- Job: hang a gearmotor of 0.14 kg, with its wheel, under the deck of a small indoor robot.
- Datum: centre of the gearbox's front face, y up, z toward the wheel.
- Gearbox: 37 mm diameter, running back from z = 0. Six M3 threads on a 31 mm circle, the first at 0°. Round boss, 12 mm, at (0, -7).
- Deck: underside at y = 22.3. M3 screws at x = ±12.25, z = -8, nuts on top.
- A sensor board uses the gearbox threads at 60° and 120°. Its back is at z = 3.9.
- Floor at y = -34.5; stay 6 mm above it.
- Loads: 20 N upward at the wheel, z = 25, and 0.25 N m about the boss's axis.
- Two a year, one for each side of the robot.

The gearbox face is vertical and the deck is level, so an angle with one bend joins them. It is laser-cut from 1.9 mm 5052-H32, which takes the 1.9 mm inside radius. The piece is symmetrical, so one shape serves both sides.

The flange runs back over the gearbox, 14 mm deep. The case curves away beside the deck screws, which leaves their heads about 2.4 mm.

The 20 N acts 33 mm from those screws. The flange is 32 mm wide, less two 3.4 mm holes, so the stress is 660/15.2 = 43 MPa, well below yield.

The face plate widens to 39 mm round the gearbox. It has a 12.4 mm hole for the boss and four of the six screw holes: two for plain screws and two shared with the sensor board. All holes stay more than 3 mm from the bend. The plate ends at y = -20, 14.5 mm above the floor, with its lower corners cut off.

The model, in CadQuery:

```python
"""Motor bracket."""

from math import cos, radians, sin
import cadquery as cq

SIDES = (-1, 1)  # toward -x, toward +x


def polar(r, angle, about=(0, 0)):
    return (about[0] + r * cos(radians(angle)), about[1] + r * sin(radians(angle)))


lower_t = 1.21
lower_top = 58
lower_z = lower_top - lower_t
m3_clear = 3.4
tyre_d = 55
axle_z = tyre_d / 2
face_y = 66  # gearbox faces from the centre line
face_circle = 31
boss_d = 12
shaft_offset = 7
output_at = (0, -shaft_offset)
motor_z = axle_z + shaft_offset
face_holes = [polar(face_circle / 2, a) for a in range(0, 360, 60)]
bracket_t, bracket_r, bracket_width, bracket_neck, bracket_flange = 1.9, 1.9, 39, 32, 14
bracket_top, bracket_bottom, bracket_chamfer, bracket_taper = lower_z - motor_z, -20, 11, (2, 8)
bracket_pitch, bracket_screw_y = 24.5, 58
bracket_holes = [(*output_at, boss_d + 0.4), *((*p, m3_clear) for p in face_holes[:4])]


def bracket_outline(top):
    """Wide round the face screws, narrow toward the bend."""
    half, neck = bracket_width / 2, bracket_neck / 2
    side = [(half - bracket_chamfer, bracket_bottom), (half, bracket_bottom + bracket_chamfer), (half, bracket_taper[0]), (neck, bracket_taper[1]), (neck, top)]
    return cq.Workplane("XY").polyline([*side, *((-x, y) for x, y in reversed(side))]).close()


under = bracket_top - bracket_t
section = [(bracket_bottom, 0), (under, 0), (under, -bracket_flange), (bracket_top, -bracket_flange), (bracket_top, bracket_t), (bracket_bottom, bracket_t)]
bracket = (
    cq.Workplane("YZ")
    .polyline(section)
    .close()
    .extrude(bracket_width / 2, both=True)
    .edges(cq.selectors.NearestToPointSelector((0, under, 0)))
    .fillet(bracket_r)
    .edges(cq.selectors.NearestToPointSelector((0, bracket_top, bracket_t)))
    .fillet(bracket_r + bracket_t)
    .intersect(bracket_outline(bracket_top + 1).extrude(bracket_flange + 1, both=True))
)
for x, y, d in bracket_holes:
    bracket = bracket.copyWorkplane(cq.Workplane("XY", origin=(x, y, bracket_t))).hole(d)
bracket = (
    bracket.copyWorkplane(cq.Workplane("XZ", origin=(0, under, 0)))
    .pushPoints([(i * bracket_pitch / 2, bracket_screw_y - face_y) for i in SIDES])
    .hole(m3_clear)
)

result = bracket
```
